A spring can rocks between two fixed iron ears on a robot's frame. One pin on each side carries it.

From the ear's outer face inward, the pin meets:
- the ear, 48 mm thick, with a 50 mm bore;
- a gap of 2 mm;
- a plain bush in the can, 50 mm bore and 25 mm long, in a blind hole.

Requirements:
- Carry half of the springs' 40 kN, while the can rocks 18° each way.
- Go in from outside once the can hangs between the ears, and stay put without turning. The ear's outer face is 112 mm across, with four tapped M8 holes on a 70 mm circle.
- Come out again for service, in a wet and dusty foundry.
- 3,000 a year.

Each pin carries 20 kN. On the bush that is 20,000 / (50 × 25) = 16 MPa, which suits a plain bearing. The load acts 14.5 mm beyond the ear and bends the 50 mm shank to about 24 MPa, so strength is no concern; wear of the running surface is. I turn the pin from pre-hardened 42CrMo4 bar, hard-chrome the shank and grind it.

The shank measures 49.96 mm, so it slides through ear and bush by hand. It ends 0.3 mm short of the bush's inner end and cannot touch the floor of the hole.

A flange in one piece with the shank, 88 mm across and 8 mm thick, takes the four M8 screws. They stop the pin from turning, so all movement stays in the bush. The flange is painted, and the shank has its chrome. Water enters by the 2 mm gap, and on bare steel rust would wear the bush and hold the pin fast in the ear. The steel is ground to 49.92 mm, and 0.02 mm of chrome, ground in its turn, brings the shank to its 49.96 mm.

The ear's iron bore can still rust and grip the shank, and the flange lies flat on the wider ear and offers nothing to pull on. So two M8 threads go through the flange, on the 70 mm circle midway between the screws. Two of the flange's own screws, 20 mm long, turn into them, push on the ear and lift the flange by 12 mm, so that a puller can grip behind it. Until then the threads are kept full of grease. The springs press with 23 kN even at their longest, so a jack must hold them before any pin comes out. A hoist must carry the can too, as its weight rests on the two pins.

CAD program (CadQuery, mm):

```python
"""Trunnion pin."""

import cadquery as cq

SLIP = 0.04  # off the shank's diameter, measured over 0.02 of hard chrome
CLEARANCE = {3: 3.4, 4: 4.5, 5: 5.5, 6: 6.6, 8: 9, 10: 11, 12: 13.5, 16: 17.5}

EAR_GAP = 2
EAR = 48
TRUNNION_BUSH = (50, 55, 25)
PIN_FLANGE = (88, 8)
FLANGE_BOLTS = 8
JACKING_THREADS = FLANGE_BOLTS  # two of the flange's screws push the pin out here

pin = (
    cq.Workplane("XY")
    .circle(PIN_FLANGE[0] / 2)
    .extrude(PIN_FLANGE[1])
    .faces("<Z")
    .workplane()
    .circle((TRUNNION_BUSH[0] - SLIP) / 2)
    .extrude(EAR + EAR_GAP + TRUNNION_BUSH[2] - 0.3)
    .edges("<Z or >Z")
    .chamfer(1.5)
)

pin = (
    pin.faces(">Z")
    .workplane()
    .polarArray(35, 45, 360, 4)
    .hole(CLEARANCE[FLANGE_BOLTS])
    .faces(">Z")
    .workplane()
    .polarArray(35, 0, 360, 2)
    .hole(JACKING_THREADS)
)

result = pin
```
